The lower half of a small outdoor robot's cover keeps kicks and dirt off the electronics and carries no payload; 300 are needed a year. From the centre of its top rim (x across, y along), the upper cover meets it on an eight-sided outline 300 x 460 mm, corners cut 14 x 28. Eight M4 screws come down at (0, ±222), (±142, 0) and (±138, ±208), each through an 8.2 mm spigot 2.5 long, into loose steel nut plates 12 wide and 2.5 thick with barbed tongues 9.4 wide. A metal tub, 260 x 356, passes up through it; the tub's end flanges support it 101 down and have 5.5 mm holes at (±108, ±194). Wheels turn 153 from the centreline. The tail takes a stop button (22.3 hole, 20 down) and, sheltered from knocks, a socket and two buttons (16.2, 19.2 and 19.2 holes, 69 down). The nose has two 4.5 holes at x = ±40, 67 down, for a charging dock's contacts; screws close them.

Sun and kicks point to ASA. The pockets, bosses and sheltered panel point to moulding, parted at the top rim, with 3.5 mm walls and 1 degree of draft outside.

At each upper screw, two ribs 8.8 mm apart take the spigot between them. A 12.5 x 2.8 mm slot through the wall, 4 mm below the rim, runs on into notches in both ribs. A nut plate pushed in from outside is held above, below and behind, and its barbs snap past the ribs' ends. These slots and the holes in nose and tail lie across the mould's pull, so it has four slides.

The opening leaves 0.8 mm round the tub for uneven shrinkage. Four blind bosses take M4 heat-set inserts over the flange holes, whose 5.5 mm lets the shell float before tightening.

Both ends have a recess 60 mm high and about 20 deep; the tail's sets the socket and buttons back from the outline. Two drain slots, 1.5 x 25 mm, pierce the back wall of each. They start level with the shell's floor, since slots that start 20 mm above it would drain nothing.

The part in build123d (millimetres):

```python
"""Lower shell, drawn from the centre of its top rim (the crease), z up. CREASE_Z, DRAIN_Z, PANEL_Z, STOP_Z and DOCK_Z are heights above the ground."""

import functools
import math
from build123d import *

CREASE_Z = 235
LOWER_H = 101
WALL, INSIDE_R = 3.5, 1.5
DRAFT = 1
CREASE = (150, 230, 14)  # half width, half length, and the width that each corner loses
CORNER_SLOPE = 2  # a corner loses twice as much length as width
RECESS_H, RECESS_BACK_Y, RECESS_R, RECESS_DRAFT = 60, 208.5, 5, 2
RECESS_MOUTH, RECESS_BACK = 104, 93  # half widths
DRAIN_X, DRAIN_W, DRAIN_H, DRAIN_Z = 84, 1.5, 25, 150  # the slots start level with the shell's floor
SHELL_SCREW_INSET = 8
CORNER_SCREW = (138, 208)
NUT_PLATE_IN = 5
NUT_SLOT_W, NUT_SLOT_H, NUT_SLOT_DROP = 12.5, 2.8, 4
RIB_DRAFT = 0.6
NUT_RIB_T, NUT_RIB_BESIDE, NUT_RIB_IN = 1.6, 5.2, 9  # the slot runs on into a rib on each side of the screw, and ends there
FOOT_X, FOOT_Y, FOOT_BOSS_D, FOOT_BOSS_H = 108, 194, 11.5, 12  # the screws that hold the shell on the tub
SHELL_PLAY = 0.8
SHELL_OPENING_R = 1
INSERT_HOLE, INSERT_L = 5.6, 8  # for M4 heat-set inserts, 6.3 over the knurl
PANEL_Z, CHARGE_X, START_X = 166, -50, 50  # charge socket, power button and start button in the rear recess
STOP_X, STOP_Z, STOP_HOLE = 50, 215, 22.3  # the stop button stands free on the tail, in a 22 mm hole to IEC 60947-5-1
DOCK_X, DOCK_Z = 40, 168  # two bright screws close the holes for a charging dock's contacts in the nose
TUB_X = 130
TUB_Y = 178
CLEAR = {2: 2.4, 3: 3.4, 4: 4.5, 5: 5.5, 6: 6.6}  # clearance holes
ON = (Align.CENTER, Align.CENTER, Align.MIN)
UNDER = (Align.CENTER, Align.CENTER, Align.MAX)
SIDES = (-1, 1)


def tan(degrees):
    return math.tan(math.radians(degrees))


def four(x, y):
    """A place and its mirror images."""
    return [(sx * x, sy * y) for sx in SIDES for sy in SIDES]


SHELL_SCREWS = [  # x, y, and the angle at which the nut plate points out of the shell
    *[(0, s * (CREASE[1] - SHELL_SCREW_INSET), 90 * s) for s in SIDES],
    *[(s * x, y, 90 - 90 * s) for s in SIDES for x, y in ((CREASE[0] - SHELL_SCREW_INSET, 0), (CORNER_SCREW[0], -CORNER_SCREW[1]), CORNER_SCREW)]]
END_HOLES = {-1: [(s * DOCK_X, DOCK_Z, CLEAR[4]) for s in SIDES],  # x, z, diameter in nose and tail
             1: [(CHARGE_X, PANEL_Z, 16.2), (0, PANEL_Z, 19.2), (START_X, PANEL_Z, 19.2), (STOP_X, STOP_Z, STOP_HOLE)]}


def outline(points, plane=Plane.XY):
    """A sketch through points (u, v); a third number rounds that corner, or chamfers it if it is negative."""
    with BuildSketch(plane) as sketch:
        with BuildLine():
            Polyline(*[p[:2] for p in points], close=True)
        make_face()
        for u, v, size in (p for p in points if len(p) > 2 and p[2]):
            corner = sketch.vertices().sort_by_distance((u, v))[0]
            fillet(corner, size) if size > 0 else chamfer(corner, -size)
    return sketch.sketch


def both_sides(half):
    """Points on the +x side, and back along the other."""
    return [*half, *[(-p[0], *p[1:]) for p in half[::-1]]]


def faceted(plan, height, inset=0.0):
    """The eight-sided body from the crease to another plan at that height; with inset, its sides lie so far further in."""
    def corners(half_w, half_l, cut, z):
        quarter = [(half_w, half_l - CORNER_SLOPE * cut), (half_w - cut, half_l)]
        half = [(x, -y) for x, y in quarter[::-1]] + quarter
        return [Vector(s * x, s * y, z) for s in (1, -1) for x, y in half]
    near, far = corners(*CREASE, 0), corners(*plan, height)
    with BuildPart() as body:
        Box(2 * CREASE[0] + 10, 2 * CREASE[1] + 10, abs(height), align=ON if height > 0 else UNDER)
        for a, b, c in zip(near, near[1:] + near[:1], far):
            outward = ((b - a).cross(c - a) * height).normalized()
            split(bisect_by=Plane(a - outward * inset, z_dir=outward), keep=Keep.BOTTOM)
    return body.part


def lower_body(inset=0.0):
    lean = LOWER_H * tan(DRAFT)
    return faceted((CREASE[0] - lean, CREASE[1] - lean, CREASE[2]), -LOWER_H, inset)


def recess(side, grow=0.0):
    """The hollow under the nose (-1) or the tail (1), open downward and outward; grow gives the inside of its wall."""
    flare = (RECESS_MOUTH - RECESS_BACK) / (CREASE[1] - RECESS_BACK_Y)
    back, beyond = RECESS_BACK_Y - grow, CREASE[1] + 12
    half = RECESS_BACK + grow * (math.hypot(1, flare) - flare)
    with BuildPart() as hollow:
        extrude(outline(both_sides([(half, -back), (half + flare * (beyond - back), -beyond)]), Plane.XY.offset(-LOWER_H)), RECESS_H + grow, dir=(0, 0, 1))
        draft(hollow.faces().filter_by(Axis.Z, reverse=True), Plane.XY.offset(-LOWER_H), RECESS_DRAFT)
        upright = hollow.edges().filter_by_position(Axis.Z, 1 - LOWER_H, RECESS_H - LOWER_H - 1).sort_by(Axis.Y)[-2:]
        ceiling = hollow.edges().group_by(Axis.Z)[-1].sort_by(Axis.Y)[1:]
        fillet(upright + ceiling, RECESS_R + grow)
    return Rot(0, 0, 90 + 90 * side) * hollow.part


@functools.cache
def lower_skin():
    """All that shows of the lower shell, as one solid."""
    with BuildPart() as skin:
        add(lower_body())
        add([recess(side) for side in SIDES], mode=Mode.SUBTRACT)
        with Locations(*[(x, y, -LOWER_H) for x, y in four(FOOT_X, FOOT_Y)]):
            Cylinder(INSERT_HOLE / 2, INSERT_L + 1.5, align=ON, mode=Mode.SUBTRACT)
    return skin.part


def lower_room():
    """The room in the lower shell and the opening for the tub, between bosses and ribs."""
    floor = WALL - LOWER_H
    with BuildPart() as room:
        add(lower_body(WALL))
        split(bisect_by=Plane.XY.offset(floor), keep=Keep.TOP)
        fillet(room.edges().filter_by_position(Axis.Z, -LOWER_H, -1), INSIDE_R)
        add([recess(side, WALL) for side in SIDES], mode=Mode.SUBTRACT)
        with Locations(*[(x, y, floor) for x, y in four(FOOT_X, FOOT_Y)]):
            Cone(FOOT_BOSS_D / 2 + 0.2, FOOT_BOSS_D / 2, FOOT_BOSS_H - WALL, align=ON, mode=Mode.SUBTRACT)
        with BuildSketch():  # two ribs are floor, roof and back stop of each nut plate's pocket
            for x, y, angle in SHELL_SCREWS:
                with Locations(Location((x, y), angle)):
                    with Locations(*[(-NUT_RIB_IN, s * NUT_RIB_BESIDE) for s in SIDES]):
                        Rectangle(NUT_RIB_IN + 2 * SHELL_SCREW_INSET, NUT_RIB_T, align=(Align.MIN, Align.CENTER))
        extrude(amount=floor, taper=-RIB_DRAFT, mode=Mode.SUBTRACT)
        with BuildSketch(Plane.XY.offset(-LOWER_H)):
            RectangleRounded(2 * (TUB_X + SHELL_PLAY), 2 * (TUB_Y + SHELL_PLAY), SHELL_OPENING_R)
        extrude(amount=WALL, taper=-DRAFT)
    return room.part


def lower_windows(angle, reach=20):
    """The slots and holes in the wall that faces this way, each as far as reach outside the crease."""
    with BuildPart() as windows:
        for x, y, _ in (s for s in SHELL_SCREWS if s[2] == angle):
            mouth = Plane(Location((x, y, -NUT_SLOT_DROP - NUT_SLOT_H / 2), angle) * Plane.YZ.location)
            with BuildSketch(mouth.offset(-NUT_PLATE_IN)):
                Rectangle(NUT_SLOT_W, NUT_SLOT_H)
            extrude(amount=NUT_PLATE_IN + reach + (CREASE[0] - abs(x) if x else SHELL_SCREW_INSET))
        if abs(angle) == 90:
            side = angle // 90
            with BuildSketch(Plane((0, side * (RECESS_BACK_Y - WALL - 1), -CREASE_Z), x_dir=(-side, 0, 0), z_dir=(0, side, 0))):
                with Locations(*[(s * DRAIN_X, DRAIN_Z) for s in SIDES]):
                    Rectangle(DRAIN_W, DRAIN_H)
            extrude(amount=CREASE[1] - RECESS_BACK_Y + WALL + 1 + reach)
            for x, z, d in END_HOLES[side]:
                inside = (RECESS_BACK_Y if z < CREASE_Z - LOWER_H + RECESS_H else CREASE[1]) - WALL - 1
                with Locations(Plane((x, side * inside, z - CREASE_Z), z_dir=(0, side, 0))):
                    Cylinder(d / 2, CREASE[1] + reach - inside, align=ON)
    return windows.part


SLIDE_ANGLES = (0, 90, 180, -90)


@functools.cache
def make_lower_shell():
    with BuildPart() as shell:
        add(lower_skin())
        add(lower_room(), mode=Mode.SUBTRACT)
        for angle in SLIDE_ANGLES:
            add(lower_windows(angle), mode=Mode.SUBTRACT)
    return shell.part


result = make_lower_shell()
```
